A camera cradle tilts between a motor on one side and a plain pivot on the other. This piece is the pivot's shaft. The datum is the outer face of the cradle's hanger, on the tilt axis, positive outward.

- Hanger: 6 mm thick, with an upright slot 6.02 mm wide in which the stub slides for height trim. Two M2.5 screws come through from inside, 6.5 mm either side of the axis, and reach 2.7 mm beyond the face.
- Bearing: 686, 6 x 13 x 5 mm, its near side at 5.5 mm. Its inner ring, about 8.2 mm across, is to be bonded on.
- Fixed screw heads on a 9.5 mm radius come within 4.1 mm of the datum.
- Load: 60% of a 0.61 kg cradle, whose centre of mass lies nearer this side, at up to 3 g, so 11 N.
- Outdoors, with no lubrication; 20 a year.

With 11 N on a 6 mm shaft the stress is about 1 MPa, so fit matters more than strength. I turn the stub from 303 stainless steel, which cuts cleanly and needs no coating that would alter the fits.

The journal is 5.98 mm, which leaves 0.02 mm for adhesive; a press fit could take up the bearing's clearance. It runs 1 mm past the bearing. An 8 mm shoulder ends at 5.5 mm and meets only the inner ring.

The flange is 19 mm across and 3 mm thick. It holds the 2.7 mm of screw thread, with 1.75 mm of metal outside each tapped hole, and passes the fixed screw heads with 1.1 mm to spare.

On the inner side a 5.96 mm pilot, 4 mm long, slides in the hanger's slot. It guides the height trim and keeps the stub on the slot's centre line until the screws are tight.

The part in CadQuery (millimetres):

```python
"""Pivot stub. z = 0 is the face on the hanger; the journal slides into the bearing and is bonded there."""

import cadquery as cq

PLATE = 1.5  # aluminium sheet
M25 = 2.5
EDGE = 0.3  # chamfer of turned ends
PILOT_PLAY = 0.04  # off the diameter of a locating pilot
RING_PLAY = 0.02  # the rings of the pivot bearing slide on and are bonded, so it keeps its own clearance
SMALL_HEIGHT = 16
YOKE_LEFT = -104
PIVOT_BEARING = (6, 13, 5)  # bearing 686
STUB_D, STUB_FLANGE, STUB_SHOULDER, STUB_PILOT = 19, 3, 8, 4
HUB_SCREW_R = 6.5
SHAFT_D = 6
CRADLE_LEFT = -89
CHEEK_OUT = SMALL_HEIGHT / 2 + PLATE
STUB_REACH = CRADLE_LEFT - YOKE_LEFT - CHEEK_OUT
STUB_L = STUB_REACH + PIVOT_BEARING[2] + 1


stub = (
    cq.Workplane("XY")
    .circle(STUB_D / 2)
    .extrude(STUB_FLANGE)
    .faces(">Z").workplane()
    .circle(STUB_SHOULDER / 2)
    .extrude(STUB_REACH - STUB_FLANGE)
    .faces(">Z").workplane()
    .circle((PIVOT_BEARING[0] - RING_PLAY) / 2)
    .extrude(STUB_L - STUB_REACH)
    .faces("<Z").workplane()
    .circle((SHAFT_D - PILOT_PLAY) / 2)
    .extrude(STUB_PILOT)
    .faces("<Z or >Z").edges()
    .chamfer(EDGE)
    .copyWorkplane(cq.Workplane("XY", origin=(0, 0, STUB_FLANGE)))
    .polarArray(HUB_SCREW_R, 0, 360, 2)
    .hole(M25, STUB_FLANGE)
)

result = stub
```
